An alternator's battery stud stands on a live aluminium heat sink and comes out through a plastic cover. A nut outside the cover must clamp the stud to the sink without squeezing any plastic. This part passes the force between them. Heights are from the sink's top face.

- Stud: M6, tinned brass, with its head under the sink.
- On the sink lie a 0.8 mm ring tag and a conical spring washer, 6.4 x 14 mm and 1.5 mm thick when pressed flat.
- The nut's face, 14.2 mm across, sits at 15.5 mm.
- The cover's opening leaves a 10 mm circle round the stud, at 10 to 12 mm.
- On the cover a loose plastic collar surrounds the stud, at 12 to 15.5 mm. Its bore is 9.4 mm.
- The nut is tightened to 4 N m.
- The joint carries 57 A, and the sink reaches an estimated 150 °C.
- Damp, dusty air.
- 20,000 a year.

Plastic in this joint would creep at 150 °C and let the contact loosen, so the force runs through a metal tube. It is cut from brass, like the stud. Both then lengthen alike as they warm, and the clamping force hardly changes. Tin plating matches the stud's and keeps the end faces from tarnishing.

The length is what the stack leaves, and 0.3 mm more: 15.5 - 0.8 - 1.5 + 0.3 = 13.5 mm.

A 13.2 mm tube is too short to keep the nut off the plastic collar, whose top is at 15.5 mm too. At 4 N m the conical washer is not quite flat and holds the nut about 0.2 mm higher, but cast and moulded heights can vary by more than that: at a usual ±0.2 mm each, those of the housing, the sink and the cover together stray by about 0.2 x √3 = 0.35 mm. The added 0.3 mm puts the nut's face at 15.8 mm with the washer flat, and about 0.5 mm off the collar at 4 N m. The nut so sits about 0.5 mm above its place in the brief, and the stud has thread to spare for that.

The 6.4 mm bore gives the M6 thread 0.2 mm all round. The 9 mm outside passes the cover's opening with 0.5 mm to spare all round and the collar with 0.2 mm, and lies wholly under the nut's face.

At 4 N m the nut pulls about 4 / (0.2 x 0.006) = 3.3 kN. On the tube's 31 mm² that is 106 MPa, which drawn brass carries.

CAD program (OpenSCAD, mm):

```openscad
// Stud sleeve. Through it the flange nut clamps the stud to the sink, metal on metal.
// z = 0 is its lower end, 2.3 mm above the sink's top face.
// battery_boss_top (the plastic collar's top) and positive_z (the sink's underside) count from the middle of the alternator's stator.

$fn = 96;

battery_boss_top = 78.5;
stud_sleeve_d = 9;
stud_sleeve_bore = 6.4;
ring_t = 0.8;
plate_t = 4;
positive_z = 59;
conical_washer_t = 1.5;  // pressed flat
nut_gap = 0.3;  // keeps the nut's face off the plastic collar
plate_top = positive_z + plate_t;
stud_sleeve_l = battery_boss_top + nut_gap - plate_top - ring_t - conical_washer_t;
eps = 0.01;

difference() {
    cylinder(d = stud_sleeve_d, h = stud_sleeve_l);
    translate([0, 0, -eps])
        cylinder(d = stud_sleeve_bore, h = stud_sleeve_l + 2 * eps);
}
```
